- Screws into a drum's bung and carries a mixer, whose shaft and folded blades pass through it.
- The bung is 2-11.5 NPT, six turns deep. The fitter tightens two turns past hand-tight with about 30 N·m, then up to a sixth of a turn more.
- The blades fold to 47.2 mm. They go in from above and are drawn out from below.
- A loop of 14 mm rod and a bridge plate are fixed on this part's top face. They carry an upright plate, whose foot is 4.8 mm lower than that face. As the part is screwed in, the foot swings over the drum's chime, 14 mm above the bung.
- Side force bends it with 7.3 N·m. The motor's reaction unscrews it with up to 4.5 N·m.
- Splashes of water, detergent and solvent.
- 1,000 a year.

Ordinary 2 in pipe is 60.3 mm outside, as the thread needs, and 52.5 mm inside, which clears the folded blades by 2.6 mm a side. So the cup is a turned length of S235 pipe with its bore left alone. It is welded to its neighbours and then zinc plated.

The taper of 1 in 16 makes the thread jam, which holds it against the motor's 4.5 N·m. The first turn is left off, because the bung is only six turns deep. Hand-tight, the cup is then 8.9 mm in.

The height follows from the chime. After 2.17 more turns of 2.21 mm the cup is 13.7 mm in. At 38 mm high it stands 24.3 mm above the bung, and the plate's foot 19.5 mm, so it clears the 14 mm chime by 5.5. That holds only for threads of nominal size. NPT allows cup and bung to be a turn off each, and two turns put the foot 4.4 mm lower, which leaves 1.1 mm at worst. A cup 34 mm high would clear the chime by 1.5 mm with nominal threads, but strike it by 2.9 mm with these. The longer bore still passes the folded blades with the shaft leaning by 7°: with the bridge plate's 3 mm of straight bore, they need 47.2 / cos 7° + 39.5 × tan 7° = 52.4 mm. That leaves only 0.1 mm, and the bore of ordinary pipe varies by more. So the fitter holds the shaft nearer upright while the blades pass, as the mixer is then clear of the upright plate: at 5° they need 50.8 mm.

A 30° chamfer, 1.5 mm high, opens the bore at the bottom and leads the blades in on the way out. Bending under the thread is only about 2 N/mm².

The part in build123d (millimetres):

```python
"""Bung cup. Short piece of 2 in pipe with a tapered 2-11.5 NPT thread for the drum's bung; z = 0 is its top."""

from math import radians, tan
from build123d import *

NPT_TWO = (60.3, 2.209)                 # 2-11.5 NPT drum bung
NPT_TWO_GAUGE_D, NPT_TWO_LENGTHS = 60, (11.1, 19.2)  # ASME B1.20.1: over the crests at the hand-tight plane; hand-tight and effective length
NPT_TAPER = 1 / 16                      # ASME B1.20.1, on the diameter
CUP_H = 38                              # keeps the plate's foot off the drum's chime, even with cup and bung a turn of thread off each
CUP_BORE, CUP_NOSE_D, CUP_NOSE_L = 52.5, 56, 2
CUP_HAND_TIGHT, CUP_THREAD_L = (length - NPT_TWO[1] for length in NPT_TWO_LENGTHS)  # the first turn is left off, as a drum's flange is only six turns deep
FLARE, BRIDGE_FLARE_H, CUP_FLARE_H = 30, 9, 1.5  # lead-ins for the folded blades: angle from the axis, height above and below
BRIDGE_MOUTH_R, CUP_MOUTH_R = (CUP_BORE / 2 + h * tan(radians(FLARE)) for h in (BRIDGE_FLARE_H, CUP_FLARE_H))


def outline(points, plane=Plane.XZ):
    """A face through (u, v) or (u, v, corner radius); on XZ it is a half section to revolve about Z."""
    face = Face(Wire.make_polygon([p[:2] for p in points]))
    for u, v, r in (p for p in points if len(p) == 3):
        face = face.fillet_2d(r, [face.vertices().sort_by_distance((u, v, 0))[0]])
    return plane * (face if face.normal_at().Z > 0 else -face)


def cup_crest(length):
    """The diameter of the thread's cone at that length from the cup's nose."""
    return NPT_TWO_GAUGE_D + NPT_TAPER * (length - CUP_HAND_TIGHT)


bore, out = CUP_BORE / 2, NPT_TWO[0] / 2
small, taper_l = cup_crest(CUP_NOSE_L) / 2, (NPT_TWO[0] - cup_crest(0)) / NPT_TAPER
with BuildPart() as cup:
    revolve(outline([(bore, 0), (out, 0), (out, taper_l - CUP_H), (small, CUP_NOSE_L - CUP_H), (CUP_NOSE_D / 2, -CUP_H),
                     (CUP_MOUTH_R, -CUP_H), (bore, CUP_FLARE_H - CUP_H)]), Axis.Z)

result = cup.part
```
